- The right pectoral fin of a toy whale, which also carries a propeller motor's housing under it.
- Datum: whale's nose x = 0, keel z = 0, right side +y, mm.
- Hull: flat seat at z = 33, inside a flank at about y = 30; two 2 mm screws from below at (108, 24) and (118, 23.5).
- Motor housing: 9.8 mm round, tapering to 9.5 at its front, x = 107 to 127, axis y = 34, z = 22. Its wings, 1.2 thick at z = 22, take 2 x 8 tapping screws from below at (114, 25.8) and (114, 42.2). From x = 122 a 19 mm duct surrounds it, with a 22.6 mm grille at x = 132 to 137.5.
- Housing and the cowl beneath are both located at (119, 42.2) by 2.15 mm holes, open down to z = 18.6.
- Load: 24 N upward at the tip, about (145, 59).
- Room: y up to 67.
- Wet, chlorinated. 200,000 a year, simple two-plate tool.

The load decides the root. It acts 29 mm outside the hull's rim, so the tab inside sees 24 x 29 = 700 N mm. A 2 mm tab alone, 18 mm wide, has a section modulus of 12 mm³ and would reach 58 MPa, too much for ABS. Three 1.6 mm ribs under it, down to z = 27.2, bring the modulus to about 33 mm³ and the stress to 21 MPa. The load also lies 32 mm behind the middle of the tab and twists it, so I want a test.

The blade is solid, 4.4 mm at the root and 1.4 mm at the tip, and ends at y = 60. Of two curved saddles, the rear one bears on the motor housing and the front one stands about 0.12 mm off its taper. Two 4 mm bosses take its screws. A tapered 2 mm peg reaches through the housing's wing into the cowl, so one feature lines up both. Everything under the blade draws downward, and the gate sits on the tab, which the hull hides.

CAD program (CadQuery, mm):

```python
"""Right fin."""

import math
import cadquery as cq

DRAFT, CORE_DRAFT = 1.0, 0.7
HULL = (  # x, half width, keel, seam, crown, fullness above and below the seam, height of the blowhole's hump
    (0, 0.3, 43.4, 44, 44.4, 2, 2, 0),
    (3, 8, 36, 44.3, 47.5, 2, 2, 0),
    (10, 14, 27.5, 45, 50.5, 2, 2, 0),
    (20, 19, 20, 45.7, 53, 2, 2, 0),
    (36, 23.5, 11.5, 46, 56.5, 2.1, 1.95, 0),
    (50, 26, 6.5, 45.7, 59, 2.1, 1.9, 0),
    (57, 27.5, 4.5, 44.5, 60, 2.15, 1.9, 0.6),
    (66, 29.5, 2.5, 41.5, 61.5, 2.2, 1.9, 2.8),
    (76, 31.3, 1, 38, 62.7, 2.3, 1.9, 2.1),
    (88, 32.3, 0, 35, 63.7, 2.4, 1.9, 0.8),
    (100, 32, 0, 33, 64, 2.6, 1.9, 0),
    (122, 29, 1, 33, 63.5, 2.85, 1.9, 0),
    (138, 25.8, 3.7, 30.5, 62.5, 2.85, 1.95, 0),
    (150, 24.2, 6.5, 28, 61.5, 2.55, 2, 0),
    (175, 21.2, 12.3, 28, 59.7, 2.3, 2, 0),
    (205, 17.5, 19, 28, 57.5, 2.3, 2, 0),  # runs on past the rear edge
)
FIN = (  # y, leading edge, trailing edge, height of the chord, thickness
    (24, 93, 123, 34, 4.4),
    (32, 95.8, 123, 33.7, 4.4),
    (37, 98.3, 124.5, 32.7, 4.4),
    (43, 101, 129, 30, 4.4),
    (49, 106.5, 136, 24.8, 4.2),
    (53, 113.5, 142, 21.3, 3.6),
    (56.5, 123, 146.5, 19.2, 2.8),
    (59, 134, 149, 18.2, 2),
    (60, 143, 147.5, 18, 1.4),
)
SHORT_SCREW = 8
PILOT_D = 1.65
CLEAR_D = 2.3
BOSS_D = 4
POD_X, POD_Y, POD_Z = 127, 34, 22  # the middle of the motor's face
NACELLE_R = 4.9
NACELLE_L = 20
STRUT_T = 1.2
WING_SCREW_R = 8.2
WING_SCREW_AHEAD = 13
PEG_D = 2
PEG_AHEAD = 8
PEG_L = 3.6
PEG_BOSS_D = 3.4
FIN_SCREWS, FIN_TAB, FIN_TAB_T = ((108, 24), (118, 23.5)), (103.8, 121.8, 20.8), 2  # the tab: from, to, inner edge
FIN_RIB_X, FIN_RIB_T, FIN_RIB_END, FIN_RIB_Z = (104.8, 113, 120.8), 1.6, 38, 27.2  # ribs under the tab
FIN_SEAT_Z = 33
SADDLE_X, SADDLE_T, SADDLE_W = (109.5, FIN_RIB_X[-1]), 1.2, 6.4


def blend(rows, x, warp=float):
    """The row at x, on curves through the given rows that never overshoot them."""
    knots = [warp(r[0]) for r in rows]
    k = min(max(sum(r[0] <= x for r in rows) - 1, 0), len(rows) - 2)
    rates = [[(v - u) / (q - p) for u, v in zip(a[1:], b[1:])] for a, b, p, q in zip(rows, rows[1:], knots, knots[1:])]
    slopes = [[2 * p * q / (p + q) if p * q > 0 else 0 for p, q in zip(rates[max(i - 1, 0)], rates[min(i, len(rates) - 1)])] for i in (k, k + 1)]
    h = knots[k + 1] - knots[k]
    t = (warp(x) - knots[k]) / h
    return [(1 + 2 * t) * (1 - t) ** 2 * a + t * (1 - t) ** 2 * h * p + t * t * (3 - 2 * t) * b + t * t * (t - 1) * h * q
            for a, b, p, q in zip(rows[k][1:], rows[k + 1][1:], *slopes)]


def steps(a, b, count):
    return [a + (b - a) * k / (count - 1) for k in range(count)]


def rise(run, degrees=DRAFT):
    return run * math.tan(math.radians(degrees))


def arch_points(half, high, fullness, shares, lean=0.0):
    """Points at these shares of the way over an arch from +half to -half, and the arch's length. Fullness 2 is an ellipse."""
    fine = []
    for t in steps(0, math.pi, 301):
        up = abs(math.sin(t)) ** (2 / fullness)
        across = (half - lean * up) * math.copysign(abs(math.cos(t)) ** (2 / fullness), math.cos(t))
        fine.append((across, high * up))
    run = [0.0]
    for a, b in zip(fine, fine[1:]):
        run.append(run[-1] + math.dist(a, b))
    points = []
    for share in shares:
        s = share * run[-1]
        i = min(sum(r <= s for r in run), len(run) - 1)
        t = (s - run[i - 1]) / (run[i] - run[i - 1])
        points.append([a + (b - a) * t for a, b in zip(fine[i - 1], fine[i])])
    return points, run[-1]


def arch(x, y, z, half, high, fullness, draft=0.0, spans=12):
    """Half a section across y, that stands on (x, z) and leans in by its draft."""
    lean = min(rise(abs(high), draft), half / 2)
    points, length = arch_points(half, high, fullness, steps(0, 1, spans + 1), lean)
    ways = [cq.Vector(lean, 0, way * high).normalized() * (length / spans) for way in (1, -1)]
    return cq.Edge.makeSpline(
        [cq.Vector(x - u, y, z + v) for u, v in points],
        tangents=ways,
        parameters=[float(k) for k in range(spans + 1)],
        scale=False,
    )


def blade_row(rows, y):
    return blend(rows, min(abs(y), rows[-1][0]), lambda v: -math.sqrt(rows[-1][0] + 0.1 - v))


def blade(rows, start):
    """A fin along y from start to its tip, through rows like FIN's."""
    tip, sections = rows[-1][0], []
    for t in steps(math.asin(start / tip), 1.5, 22):
        y = tip * math.sin(t)
        front, rear, z, thick = blade_row(rows, y)
        halves = [arch((front + rear) / 2, y, z, (rear - front) / 2, way * thick / 2, 2.4, 20, spans=16) for way in (1, -1)]
        sections.append(cq.Wire.assembleEdges(halves))
    return cq.Workplane(obj=cq.Solid.makeLoft(sections))


def hull_body(gap, z0=-10, z1=80):
    """The hull's outline at the right fin's root, as an upright block."""
    side = [(x, blend(HULL, x, math.sqrt)[0] + gap) for x in steps(80, 140, 13)]
    return (
        cq.Workplane("XY", origin=(0, 0, z0))
        .spline(side)
        .lineTo(140, 0)
        .lineTo(80, 0)
        .close()
        .extrude(z1 - z0)
    )


def post(x, y, tip, root, d, draft=DRAFT):
    """A boss or cored hole along z: d across at its tip, wider by the draft at its root."""
    wide = d / 2 + rise(abs(root - tip), draft)
    return cq.Workplane(
        obj=cq.Solid.makeCone(d / 2, wide, abs(root - tip), cq.Vector(x, y, tip), cq.Vector(0, 0, math.copysign(1, root - tip)))
    )


def pilot(x, y, mouth, end):
    """The cored hole for a tapping screw."""
    return post(x, y, end, mouth, PILOT_D - 2 * rise(abs(end - mouth), CORE_DRAFT), CORE_DRAFT)


def slab(xs, ys, r, root, tip, draft=DRAFT):
    """A rib, wall or tab that hangs from its root, of these sizes there and drafted toward its tip."""
    outline = cq.Sketch().rect(xs[1] - xs[0], ys[1] - ys[0])
    if r:
        outline = outline.vertices().fillet(r).reset()
    plane = cq.Plane(origin=(sum(xs) / 2, sum(ys) / 2, root), xDir=(1, 0, 0), normal=(0, 0, -1))
    return cq.Workplane(plane).placeSketch(outline).extrude(root - tip, taper=draft)


def around(middle, size):
    return middle - size / 2, middle + size / 2


WING_X, WING_Y, INNER_WING_Y, PEG_X = POD_X - WING_SCREW_AHEAD, POD_Y + WING_SCREW_R, POD_Y - WING_SCREW_R, POD_X - PEG_AHEAD
PEG_ROOT_Z, PEG_TIP_Z = POD_Z + STRUT_T / 2 + 0.1, POD_Z + STRUT_T / 2 - PEG_L


def nacelle_room():
    """What the right pod's nacelle takes up between its saddles."""
    return cq.Workplane("YZ", origin=(POD_X - NACELLE_L, POD_Y, POD_Z)).circle(NACELLE_R).extrude(NACELLE_L)


def make_right_fin():
    fin = blade(FIN, FIN[0][0] + 2).cut(hull_body(0.15))

    # the tab and its ribs
    fin = fin.union(slab(FIN_TAB[:2], (FIN_TAB[2], POD_Y - 1), 2, FIN_SEAT_Z, FIN_SEAT_Z - FIN_TAB_T))
    for x in FIN_RIB_X:
        fin = fin.union(slab(around(x, FIN_RIB_T), (FIN_TAB[2] + 0.6, FIN_RIB_END), 0, FIN_SEAT_Z - 0.6, FIN_RIB_Z))

    # saddles for the nacelle
    for x in SADDLE_X:
        saddle = slab(around(x, SADDLE_T + 0.2), around(POD_Y, SADDLE_W), 0, FIN_SEAT_Z, POD_Z + 2)
        fin = fin.union(saddle.cut(nacelle_room()))

    # screw bosses and the peg
    chord_z = blade_row(FIN, WING_Y)[2]
    for y, z in ((WING_Y, chord_z), (INNER_WING_Y, FIN_SEAT_Z - 0.6)):
        fin = fin.union(post(WING_X, y, POD_Z + STRUT_T / 2, z, BOSS_D))
    fin = fin.union(post(PEG_X, WING_Y, PEG_ROOT_Z, chord_z, PEG_BOSS_D))
    peg = (
        cq.Workplane("XZ", origin=(PEG_X, WING_Y, 0))
        .polyline([
            (0, PEG_TIP_Z),
            (PEG_D / 2 - 0.4, PEG_TIP_Z),
            (PEG_D / 2 - 0.04, PEG_TIP_Z + 0.6),
            (PEG_D / 2, PEG_ROOT_Z),
            (0, PEG_ROOT_Z),
        ])
        .close()
        .revolve(360, (0, 0, 0), (0, 1, 0))
    )
    fin = fin.union(peg)

    # screw holes
    fin = fin.cut(cq.Workplane("XY", origin=(0, 0, 25)).pushPoints(FIN_SCREWS).circle(CLEAR_D / 2).extrude(10))
    for y in (WING_Y, INNER_WING_Y):
        fin = fin.cut(pilot(WING_X, y, POD_Z + STRUT_T / 2, POD_Z + SHORT_SCREW))
    return fin


result = make_right_fin()
```
